- Job: covers the screw heads in the recess at a robot arm's shoulder joint, so that dirt doesn't collect round them.
- Datum: the joint's axis and the recess's milled floor; X points to the elbow.
- The floor is flat out to 322 mm diameter. It holds 21 M16 screw heads on a 260 mm circle, 1 mm below the surface in 26 mm counterbores.
- Threads in the floor: six M5 on a 302 mm circle, the first at 25°.
- A bracket for a 55 mm cable conduit stands on top of this part. Its two M6 threads are in the floor at (3, 56) and (47, 56).
- The arm swings at 100°/s in a dusty hall that is sometimes hosed.
- 200 a year.

The screw heads lie below the floor, so a flat disc can rest directly on it and needs no rim or bend. I laser-cut it from 3 mm S235 sheet and paint it. Steel suits the job because the conduit bracket is clamped through the cover: a plastic disc would creep under those two screws and let the bracket loosen.

The diameter is 318 mm, which leaves 2 mm all round inside the milled area. Outside the M5 holes there is still 159 − 151 − 2.75 = 5.25 mm of metal.

There are six 5.5 mm holes on the 302 mm circle and two of 6.6 mm at (3, 56) and (47, 56). All are plain clearance holes, cut in the same pass as the outline. The cover keeps dirt off but does not seal, which the brief doesn't ask.

The model, in FreeCAD:

```python
"""Shoulder cover."""

import math
import FreeCAD as App
import Part
from FreeCAD import Vector

CLEAR = {3: 3.4, 4: 4.5, 5: 5.5, 6: 6.6, 8: 9, 10: 11, 12: 13.5, 16: 17.5}


def polar(radius, angle):
    return Vector(radius * math.cos(math.radians(angle)), radius * math.sin(math.radians(angle)), 0)


def circle_of(count, d, start):
    return [polar(d / 2, start + k * 360 / count) for k in range(count)]


CLAMP_UNDER = 12.5
CONDUIT = 55
COVER, COVER_THICK = 318, 3
COVER_SPOTS = circle_of(6, 302, 25)
BRACKET_SPOTS = [Vector(-22, 24, 0), Vector(22, 24, 0)]
CLAMP_HEIGHT = CONDUIT / 2 + CLAMP_UNDER
SHOULDER_BRACKET = Vector(25, CLAMP_HEIGHT - 8, 0)


def cleared(places, m, depth):
    return [Part.makeCylinder(CLEAR[m] / 2, depth, place) for place in places]


COVER_HOLES = cleared(COVER_SPOTS, 5, COVER_THICK)
COVER_BRACKET_HOLES = cleared([SHOULDER_BRACKET + spot for spot in BRACKET_SPOTS], 6, COVER_THICK)

cover = Part.makeCylinder(COVER / 2, COVER_THICK)
cover = cover.cut(COVER_HOLES + COVER_BRACKET_HOLES)

result = cover
Part.show(result)
```
